A brittle, plastic-bonded ring magnet sits loose on the piston of an air gripper, and this part must keep it from rattling without cracking it.
- The magnet is 15 mm outside, 9 mm inside and 4 mm long, round an 8.85 mm hub.
- Between the magnet's end and a flat 15 mm aluminium disc there is a gap of 1.2 mm, which varies a little with the magnet's length.
- All of it runs in a 16 mm bore and must not rub there.
- The piston stops hard up to 120 times a minute.
- The air may carry oil.
- The yearly number is 20,000.

Something springy has to fill a gap that varies. A flat ring of NBR does it, stands the oil, and needs only a steel-rule die and strip.

I take 1.5 mm strip. In the 1.2 mm gap it is squeezed by 20 %, so it still presses on the magnet when the gap is a tenth wider, and a tenth less gap doesn't load the magnet hard.

The 9 mm bore slips over the hub. Rubber keeps its volume, so the squeezed ring has to bulge, mostly outward. At 14 mm outside it starts 1 mm clear of the bore wall, and the bulge is about 0.5 mm a side: 90 mm² × 0.3 mm/(π × 14 × 1.2 mm²). It stays off the wall.

The part in CadQuery (millimetres):

```python
"""Magnet washer."""

import cadquery as cq

MAGNET_BORE = 9
WASHER_D = 14
WASHER_T = 1.5
outer = WASHER_D
bore = MAGNET_BORE
length = WASHER_T

result = (
    cq.Workplane("XY")
    .circle(outer / 2)
    .circle(bore / 2)
    .extrude(length)
)
```
